Please design the hub that passes an exoskeleton knee's torque from a strain wave reducer to the lower leg.

Datum: the floor of the lower-leg strut's 60 mm bore, z outward. The bore is 11.75 deep. Its floor has eight M4 clearance holes on a 44 circle, starting at 22.5°, and a 3 mm dowel hole at (0, -22).

A crossed roller bearing, 60 bore, lies from z = 12 to 25. The strut supports its inner ring from below, through a shim; the hub must clamp it from above, on a land up to 68 across.

The reducer's flexible cup is 50.4 across at most. Its boss is 32 across with a 16 bore and eight M3 holes on a 24 circle. The boss rests at z = 7.7 on a 0.2 friction shim. Fixed parts begin at z = 27.35, with screw heads on a 62 circle.

Torque is 25 N m rated, 56 peak and 98 in an overload. 400 a year.

Bearing and reducer cup share the same length, so the hub is a deep pot: the cup sits in its 52.5 bore and the bearing on its outside. The wall between is 3.7 mm.

It is turned from 7075-T6, whose strength suits the short threads in the floor. The outside, 59.99, centres in both strut and bearing. A 68 mm lip at z = 24.97 nips the inner ring by 0.03 when the hub is tight on the strut's floor. The shim is peeled to suit, so depths need no finer tolerance.

The floor is 7.5 thick. The 16 bore lets one pilot centre the reducer's boss and the hub. Eight M3 threads clamp the boss, and eight M4 threads hold the strut. If the M4 screws carried the 98 N m overload alone, each would see 98 / 0.022 / 8 = 560 N. The dowel fixes the angle.

A ring relief, 0.8 deep round the boss, keeps the cup's flexing diaphragm off the floor. The top ends at 26.5, 0.85 mm under the fixed parts.

CAD program (CadQuery, mm):

```python
"""Output hub. z = 0 lies 10 above the brief's datum, so the hub's underside is at z = -10."""

import cadquery as cq

RACE_BORE = 60
RACE_TOP = 15
INNER_LAND = 68
NIP = 0.03
PILOT = 0.01  # least play of each pilot, fine-turned to H6/g5
FLEX_Z = -2.3
FLEX_BOSS = 32
FLEX_BORE = 16
FLEX_SHIM = 0.2  # on its friction shim the boss holds 180 N m
HUB_Z, HUB_TOP, HUB_BORE, HUB_RELIEF = -10, 16.5, 52.5, 1
HUB_DOWEL = (0, -22)
DOWEL_D = 3
HUB_DOWEL_IN = 5.2

HUB_FLOOR = FLEX_Z - FLEX_SHIM
LAND_Z = RACE_TOP - NIP

INNERMOST = cq.selectors.RadiusNthSelector(0)
OUTERMOST = cq.selectors.RadiusNthSelector(-1)

underside = cq.Workplane("XY", origin=(0, 0, HUB_Z))

# Turned body
hub = (
    underside.circle((RACE_BORE - PILOT) / 2).extrude(LAND_Z - HUB_Z)
    .faces(">Z").workplane().circle(INNER_LAND / 2).extrude(HUB_TOP - LAND_Z)
    .faces(">Z").workplane().hole(HUB_BORE, HUB_TOP - HUB_FLOOR)
    .faces(">Z").workplane().hole(FLEX_BORE)
)
hub = hub.edges(INNERMOST).chamfer(0.3)  # both ends of the centre bore
hub = hub.faces("<Z").edges(OUTERMOST).chamfer(0.6)
hub = hub.faces(">Z").edges(OUTERMOST).chamfer(0.3)
hub = hub.faces(">Z").edges(INNERMOST).chamfer(0.5)

# Room for the flexspline's diaphragm
hub_relief = (
    cq.Workplane("XY", origin=(0, 0, FLEX_Z - HUB_RELIEF))
    .circle((HUB_BORE - 1) / 2).circle(FLEX_BOSS / 2).extrude(HUB_RELIEF)
)

# Screw and dowel holes, from the underside
flex_screws = underside.polarArray(12, 0, 360, 8).circle(3 / 2).extrude(FLEX_Z - HUB_Z)
hub_screws = underside.polarArray(22, 22.5, 360, 8).circle(4 / 2).extrude(FLEX_Z - HUB_Z)
dowel = underside.pushPoints([HUB_DOWEL]).circle(DOWEL_D / 2).extrude(HUB_DOWEL_IN)

result = hub.cut(hub_relief).cut(flex_screws).cut(hub_screws).cut(dowel)
```
